We need the cover for a small quadcopter's electronics; it also reaches forward to carry the camera gimbal. Datum: middle of the frame's top face, z up, nose to -y.

- Frame: octagon, 100 mm across flats; M3 threads at (±13, -49) and (±22, 41); sprung catches at the back, x = ±11.
- Gimbal: hangs on M3 bolts at x = ±14.5, y = -75 and -105.
- Rail plate: 2 mm, flush underneath, with a latch on its back up to z = 8.5; M2.5 screws at x = ±14.5, y = -63 and -90. It brings 18 N down at y = -91.
- Computer: hangs at z = 33, M2.5 on 58 x 23 mm, centred on y = 3.
- Antenna socket: 6.35 mm thread at (0, 42.5, 34), leaning back 27 degrees. The plug on its lead passes out through the back at x = 0, z = 6.
- Service plug and log card: reached from behind at x = -10 and 8, z = 19.5.
- Satellite receiver: 32 x 30 mm, on top, centred on y = -7; its lead enters at (-6, -16).

Outdoors, up to 40 °C; 120 a year.

Cover and nose are one PETG print, since 120 a year won't repay a mould. It is printed upright on its rim: supports stay inside, and the nose bends along its layers.

The wall is 2 mm. The sides rise 14 mm, then roll over at a 28 mm radius to a flat crown about 50 mm across for the receiver.

The nose is 52 mm wide and 12 mm thick at its tip, and is hollowed 9 mm deep round its screw bosses. At the rear gimbal bolts the roof is about 2.7 mm thick. The rail's front screws bring 19 N there on a 15 mm lever: 280 N mm on about 47 mm³, or 6 MPa, even without the side walls. A 10 mm cove joins nose and dome.

Screw heads sit 4 to 5 mm above the underside, in wells open to a key from above. Windows of 13 x 9 and 16 x 15 mm admit the plug and a fingertip. Slots in both rear corners let warm air out.

CAD program (build123d, mm):

```python
"""Dome."""

import math
from build123d import *

UP, DOWN = (Align.CENTER, Align.CENTER, Align.MIN), (Align.CENTER, Align.CENTER, Align.MAX)
CUT = Mode.SUBTRACT
FIT = 0.2
M3_CLEAR = 3.4
M3_HEAD_ROOM = 6.5
M25_INSERT = (3.5, 4)
INSERT_ROOM, BOSS_D, M25_BOSS_D = 1.5, 9, 7.5  # hole beyond an insert; the bosses round them
BODY_AF = 100
WALL = 2
DOME_Z = 123
TOP_Z = 165
DOME_H = TOP_Z - DOME_Z
SHOULDER_R, DOME_CREASE = 28, 14
NOSE_W, NOSE_T, NOSE_TIP, NOSE_CORNER, NOSE_EDGE = 52, 12, -113, 17, 3
NOSE_RIDGE, NOSE_DIP, NOSE_BLEND = -105, 1.2, 10  # a saddle behind the tip; the cove between nose and dome
NOSE_RAMP = [  # y, height, and the shoulders' width and drop: the nose's back climbs in a hollow curve and runs out in the dome
    (-93, NOSE_T - NOSE_DIP, NOSE_EDGE, NOSE_EDGE), (-86, 10.9, 3, 3), (-79, 11.3, 3, 3), (-73, 12.1, 3, 3), (-67, 13.6, 3.6, 3.8), (-61, 16.5, 5, 5.5), (-55, 21.3, 7.5, 9),
    (-49, 27.5, 11, 14), (-43, 32.8, 15, 20), (-37, 36.5, 20, 26)]
NOSE_SCREWS = [(x, y) for y in (-105, -75) for x in (-14.5, 14.5)]
NOSE_SEAT, NOSE_ROOM_H, NOSE_ROOM_BACK = 5, 9, -56
EYES = [(x, -49) for x in (-13, 13)]
BOX_SCREWS = [(x, y) for y in (-41, 41) for x in (-22, 22)]
REAR_SCREWS = BOX_SCREWS[2:]  # the two at the back hold the dome
USB_X, USB_WINDOW, CARD_X, CARD_WINDOW, PORT_Z = -10, (13, 9), 8, (16, 15), 142.5  # in the dome's back: for the service plug, and for a fingertip on the log card
DOME_VENT, DOME_VENT_Z, DOME_VENT_PITCH, DOME_VENTS = (2, 8), 132, 4.5, 4  # in both rear corners
CATCH_X = 11
CATCH_W = 8
CATCH_GAP = 0.5
CATCH_Z = 126
CATCH_WINDOW_H = 4
DOME_SEAT, REAR_WELL_LIP = 4, 20  # the rear screws' wells open outward above this, and leave no feather edge
RAIL_PLATE_T = 2
RAIL_SCREWS = [(x, y) for y in (-90, -63) for x in (-14.5, 14.5)]
PIGTAIL_Z, PIGTAIL_HOLE_D = 129, 7  # the antenna's plug passes through the dome's back
ARM_ANGLES = (225, 315, 45, 135)  # front right, front left, rear left, rear right
VISION_HOLES = (58, 23)
VISION_Y = 3
VISION_Z = 156
GPS_LEAD_AT = (-6, -16)
GPS_LEAD_HOLE = 9
ANTENNA_AT = (0, 42.5, 157)
ANTENNA_LEAN = 27
SMA_HOLE = 6.5
SMA_L = 11
SMA_SEAT_D = 12
SMA_WALL = 3


def octagon(across, corner):
    with BuildSketch() as shape:
        RegularPolygon(across / 2, 8, major_radius=False, rotation=22.5)
        fillet(shape.vertices(), corner)
    return shape.sketch


def dome_solid(inset):
    """The dome's outside, or the room in it: upright walls that roll over into a flat crown."""
    radius, spring = SHOULDER_R - inset, DOME_H - SHOULDER_R
    rows = [(k * spring / 4 if k else -inset / 4, BODY_AF - 2 * inset, DOME_CREASE * (4 + k) / 8) for k in range(4)]
    angles = [math.radians(a) for a in range(0, 85, 14)]
    rows += [(spring + radius * math.sin(a) / math.sin(angles[-1]), BODY_AF - 2 * SHOULDER_R + 2 * radius * math.cos(a), DOME_CREASE) for a in angles]
    return Solid.make_loft([(Pos(0, 0, z) * octagon(across, crease - inset)).face().outer_wire() for z, across, crease in rows])


def nose_plan(inset, back):
    with BuildSketch() as plan:
        with Locations((0, (NOSE_TIP + inset + back) / 2)):
            Rectangle(NOSE_W - 2 * inset, back - NOSE_TIP - inset)
        fillet(plan.vertices().group_by(Axis.Y)[0], NOSE_CORNER - inset)
    return plan.sketch


def nose_section(y, height, shoulder, drop):
    half = NOSE_W / 2
    with BuildSketch(Plane.XZ.offset(-y)) as section:
        with BuildLine():
            Polyline((-half, height - drop), (-half, 0), (half, 0), (half, height - drop))
            for side in (1, -1):  # quarter ellipses
                Bezier((side * half, height - drop), (side * half, height), (side * (half - shoulder), height), weights=[1, math.sqrt(0.5), 1])
            Line((half - shoulder, height), (shoulder - half, height))
        make_face()
    return section.sketch.face().outer_wire()


def nose_solid():
    root = NOSE_RAMP[0][0]
    plan, ramp = nose_plan(0, root), Solid.make_loft([nose_section(*row) for row in NOSE_RAMP])
    with BuildPart() as nose:
        extrude(plan, NOSE_T)
        with BuildSketch(Plane.YZ):  # the saddle
            with BuildLine():
                Spline((NOSE_RIDGE, NOSE_T), (root, NOSE_T - NOSE_DIP), tangents=((1, 0), (1, 0)))
                Polyline((root, NOSE_T - NOSE_DIP), (root, 2 * NOSE_T), (NOSE_RIDGE, 2 * NOSE_T), (NOSE_RIDGE, NOSE_T))
            make_face()
        extrude(amount=NOSE_W, both=True, mode=CUT)
        rim = [e for e in nose.edges() if e.center().Z > NOSE_T - 2 * NOSE_DIP and e.center().Y < root - 1]
        fillet([e for e in rim if abs(e.center().X) > 1 or e.center().Y < NOSE_RIDGE - 1], NOSE_EDGE)
        add(ramp)
    return nose.part


ANTENNA = Pos(ANTENNA_AT) * Rot(-ANTENNA_LEAN, 0, 0)
VISION_SCREWS = [(x * VISION_HOLES[0] / 2, VISION_Y + y * VISION_HOLES[1] / 2) for x in (-1, 1) for y in (-1, 1)]

outside, room, nose, seat = dome_solid(0), dome_solid(WALL), nose_solid(), Pos(0, 0, -DOME_Z) * ANTENNA
within = dome_solid(WALL / 2)
with BuildPart() as posts:
    with Locations(*EYES, *REAR_SCREWS):
        Cylinder(BOSS_D / 2, DOME_H, align=UP)
    with Locations(*[(x, y, VISION_Z - DOME_Z) for x, y in VISION_SCREWS]):
        Cylinder(M25_BOSS_D / 2, DOME_H, align=UP)
    add(within, mode=Mode.INTERSECT)
recess, hollow = nose_plan(WALL, NOSE_ROOM_BACK), nose_plan(2 * WALL, NOSE_ROOM_BACK - WALL)
with BuildPart() as nose_room:
    extrude(hollow, NOSE_ROOM_H)
    with Locations(*NOSE_SCREWS):
        Cylinder(BOSS_D / 2 + 0.5, NOSE_ROOM_H, align=UP, mode=CUT)
    with Locations(*RAIL_SCREWS):
        Cylinder(M25_BOSS_D / 2, NOSE_ROOM_H, align=UP, mode=CUT)
    extrude(recess, RAIL_PLATE_T)
with BuildPart() as dome:
    add(outside)
    add(nose)
    fillet([e for e in dome.edges(Select.NEW) if e.center().Z > 1], NOSE_BLEND)
    add(room, mode=CUT)
    add(posts.part)
    add(nose_room.part, mode=CUT)
    with Locations(seat):
        Cylinder(SMA_SEAT_D / 2 + 1, SMA_WALL, align=DOWN)
        Cylinder(SMA_SEAT_D / 2, SMA_L, align=UP, mode=CUT)
        Cylinder(SMA_HOLE / 2, SMA_L, mode=CUT)
        with Locations((0, 0, -SMA_WALL)):
            Cylinder(SMA_SEAT_D / 2, SMA_WALL, align=DOWN, mode=CUT)
    for places, floor in ((EYES + REAR_SCREWS, DOME_SEAT), (NOSE_SCREWS, NOSE_SEAT)):
        with Locations(*[(x, y, floor) for x, y in places]):
            Cylinder(M3_HEAD_ROOM / 2, DOME_H, align=UP, mode=CUT)
            Cylinder(M3_CLEAR / 2, floor, align=DOWN, mode=CUT)
    with Locations(*[Pos(x, y, REAR_WELL_LIP) * Rot(0, 0, math.degrees(math.atan2(y, x))) for x, y in REAR_SCREWS]):
        Box(BOSS_D, M3_HEAD_ROOM - FIT, DOME_H, align=(Align.MIN, Align.CENTER, Align.MIN), mode=CUT)
    with Locations(*[(x, y, VISION_Z - DOME_Z) for x, y in VISION_SCREWS], *[(x, y, RAIL_PLATE_T) for x, y in RAIL_SCREWS]):
        Cylinder(M25_INSERT[0] / 2, M25_INSERT[1] + INSERT_ROOM, align=UP, mode=CUT)
    with BuildSketch(Plane.XZ.offset(-BODY_AF / 2 - WALL)):
        for x, window in ((USB_X, USB_WINDOW), (CARD_X, CARD_WINDOW)):
            with Locations((x, PORT_Z - DOME_Z)):
                RectangleRounded(*window, 2)
        with Locations((-CATCH_X, CATCH_Z - DOME_Z), (CATCH_X, CATCH_Z - DOME_Z)):
            Rectangle(CATCH_W + 2 * CATCH_GAP, CATCH_WINDOW_H, align=(Align.CENTER, Align.MIN))
        with Locations((0, PIGTAIL_Z - DOME_Z)):
            Circle(PIGTAIL_HOLE_D / 2)
    extrude(amount=4 * WALL, mode=CUT)
    with BuildSketch(*[Plane.YZ.rotated((0, 0, angle)).offset(BODY_AF / 2) for angle in ARM_ANGLES[2:]]):
        with Locations((0, DOME_VENT_Z - DOME_Z)):
            with GridLocations(DOME_VENT_PITCH, 0, DOME_VENTS, 1):
                SlotOverall(*DOME_VENT[::-1], rotation=90)
    extrude(amount=2 * WALL, both=True, mode=CUT)
    with Locations((*GPS_LEAD_AT, DOME_H)):  # under the satellite receiver
        Cylinder(GPS_LEAD_HOLE / 2, 3 * WALL, mode=CUT)

result = dome.part
```
